Design the plate that holds a small motor to a worm gear case in a robot's arm. Two joints use it, so 80 a year.

Datum: the motor's axis and the gear case's end face; x toward the worm wheel.
- Gear case: 16 mm thick, with M3 threads at x = 16.5 and 24.5.
- The worm's bearing, 13 mm across, stands 1.5 mm out of the case on the motor's axis. The worm's 6 mm end reaches 5 mm out.
- Motors: 22 or 26 mm in diameter, up to 86 mm long and 200 g. Two M2 threads on a radius of 8.5 mm; a 4 mm shaft, 5 mm long, whose tang enters a slot in the worm's end with 0.05 mm of play on each side. They have no spigot.
- At the elbow, which has the 22 mm motor, a wall is 12.2 mm from the axis on the side away from the wheel.
- Motor and worm must line up without adjustment.
- Shocks of 3 g.

The worm's own bearing can align the plate. A 13 mm seat, 1.55 mm deep, slips over the part of it that stands out of the case, and so puts the plate on the worm's axis.

The motor has no spigot, and its M2 screws pass through 2.4 mm holes. They alone would let it sit 0.2 mm off the axis, four times the tang's play. So a turned plug centres it: 13 mm across for the seat, with a 10 mm nose that reaches 6.5 mm into the plate and is bored to slide on the 4 mm shaft. It stays in while the M2 screws are tightened, and is then drawn out.

The seat is bored at most 0.015 mm over size, and the plug is turned to suit. Plate on bearing, plug in seat and plug on shaft then have at most 0.025 mm of play each, which puts the motor no more than 3 × 0.0125 = 0.04 mm off the axis, within the tang's 0.05 mm. One plug serves both joints, and is needed again whenever a motor is changed.

The plate is 39.5 × 16 mm, milled from 6061. It is 7 mm thick: the worm's end takes up 5 mm, and the motor's tang reaches back into its slot. A 10.5 mm hole gives the coupling room.

The motor is screwed on first, by two M2 screws from the gear case's side. Their heads sink 3 mm, so the plate still lies flat on the case. Then two M3 screws beside the motor's axis hold the unit, and it comes off as one.

A 3 g shock on 200 g, 43 + 7 = 50 mm out from the gear case, bends the joint with 0.2 × 29.4 × 0.050 = 0.29 N m, little for two M3 screws. One end stops 0.7 mm short of the elbow's wall.

The part in build123d (millimetres):

```python
"""Motor mount. z along the motor's axis, x toward the wheel. The worm's bearing stands out of the gear case, and centres it."""

from math import cos, radians, sin
from build123d import *

GEAR_CASE_T = 8
FINE_BEARINGS = (-13.5, 20.5)
MOUNT_AT = 24
MOUNT_T = 7
MOUNT_SCREWS = (16.5, 24.5)
SMALL_MOTOR_R = 8.5
CLEAR = {2: 2.4, 2.5: 2.9, 3: 3.4, 4: 4.5, 5: 5.5, 6: 6.6, 8: 9}
HEAD = {2: 3.8, 2.5: 4.5, 3: 5.5, 4: 7, 5: 8.5, 6: 10, 8: 13}
Y = Vector(0, 1, 0)
Z = Vector(0, 0, 1)
CUT = Mode.SUBTRACT


def polar(r, angle, at=(0, 0)):
    return at[0] + r * cos(radians(angle)), at[1] + r * sin(radians(angle))


def around(r, count, start=0, at=(0, 0)):
    return [polar(r, start + 360 * k / count, at) for k in range(count)]


def at_z(z, points):
    return [(u, v, z) for u, v in points]


def outline(points, r=0):
    """A polygon with all corners rounded to r."""
    if sum(a[0] * b[1] - a[1] * b[0] for a, b in zip(points, [*points[1:], points[0]])) < 0:
        points = points[::-1]
    with BuildSketch(mode=Mode.PRIVATE) as s:
        Polygon(*points, align=None)
        if r:
            fillet(s.vertices(), r)
    return s.sketch


def oblong(u0, u1, v0, v1, r=0):
    return outline([(u0, v0), (u1, v0), (u1, v1), (u0, v1)], r)


def laid(sketch, level, axis=Z):
    """The sketch across an axis: (x, y) across Z, (x, z) across Y, (y, z) across X."""
    plane = Plane.XY.offset(level) if axis == Z else Plane.XZ.offset(-level) if axis == Y else Plane.YZ.offset(level)
    return sketch.moved(plane.location)


def pad(sketch, start, end, axis=Z, mode=Mode.ADD):
    extrude(laid(sketch, min(start, end), axis), abs(end - start), dir=axis, mode=mode)


def sink(points, way, profile, mode=CUT):
    """A round feature at each point: profile is (diameter, depth along way)."""
    rim = Wire.make_polygon([(0, 0, profile[0][1]), *[(d / 2, 0, z) for d, z in profile], *([(0, 0, profile[-1][1])] if profile[-1][0] else [])])
    tool = Solid.revolve(Face(rim), 360, Axis.Z)
    with Locations(*[Plane(p, z_dir=way) for p in points]):
        add(tool, mode=mode)


def drill(points, way, d, depth):
    sink(points, way, [(d, 0), (d, depth)])


def counterbore(points, way, m, head, depth):
    sink(points, way, [(HEAD[m] + 0.5, 0), (HEAD[m] + 0.5, head), (CLEAR[m], head), (CLEAR[m], depth)])


with BuildPart() as p:
    pad(oblong(-11.5, MOUNT_SCREWS[1] + 3.5, -GEAR_CASE_T, GEAR_CASE_T, 3), 0, MOUNT_T)
    drill([(0, 0, 0)], Z, 13, FINE_BEARINGS[1] + 5.05 - MOUNT_AT)
    drill([(0, 0, 0)], Z, 10.5, MOUNT_T)
    counterbore(at_z(0, around(SMALL_MOTOR_R, 2)), Z, 2, 3, MOUNT_T)  # a plug in the bearing's seat centres the motor while these screws are tightened
    drill([(x, 0, 0) for x in MOUNT_SCREWS], Z, CLEAR[3], MOUNT_T)

result = p.part
```
